Background: a lubricator's air passage has a main window that should stay shut at low flow, so that air goes through a small jet beside it. At high flow the window must open by itself, and afterwards close again.

- Heights count from the pipe axis.
- The window is 30 in diameter, centred on the axis, in a flat face.
- Round it the housing bore is 38. Above a line 4 above the axis, the cover can be clamped in a 2.5 gap against a shoulder with a 34.4 opening.
- Below that line a fixed lip leaves 33.6 diameter free, and the cover must swing downstream.
- The jet's boss, 9.8 in diameter, passes through at 10.5 above the axis.
- Loaded by air flow only; oil mist, 5 to 50 °C.
- 3,000 a year.

If the cover itself bends, hinge and return spring come free. A flat piece of 3 mm NBR does this and stands the oil. Its outline has no thickness features, so a steel-rule die cuts it from sheet and no mould is needed.

The upper part follows the 38 mm bore, and its rim is clamped. The 2.5 mm gap squeezes it by 0.5 mm, or 17%, which holds it without glue. A 10 mm hole fits over the jet's boss and keeps it from turning. The web above the hole is 3.5 mm, enough to cut cleanly.

Below the line 4 mm above the axis the outline steps in to a 32 mm tongue. That overlaps the 30 mm window by 1 mm all round, yet clears the lip by 0.8 mm, so it can swing. The bend forms between the lower ends of the clamped rim, across almost the full width of the tongue.

The model, in build123d:

```python
"""Flap, drawn flat: -X is up, Z points downstream, and the origin is where the pipe axis meets the window's face."""

from build123d import *

VENTURI_D = 38
JET_Z = 10.5
FLAP_T = 3
TONGUE_D = 32
TONGUE_Z = 4
FLAP_HOLE = 10

with BuildPart() as flap:
    with BuildSketch():
        Circle(VENTURI_D / 2)
        with Locations((-TONGUE_Z, 0)):
            Rectangle(VENTURI_D, VENTURI_D, align=(Align.MIN, Align.CENTER), mode=Mode.SUBTRACT)
        Circle(TONGUE_D / 2)
        with Locations((-JET_Z, 0)):
            Circle(FLAP_HOLE / 2, mode=Mode.SUBTRACT)
    extrude(amount=FLAP_T)

result = flap.part
```
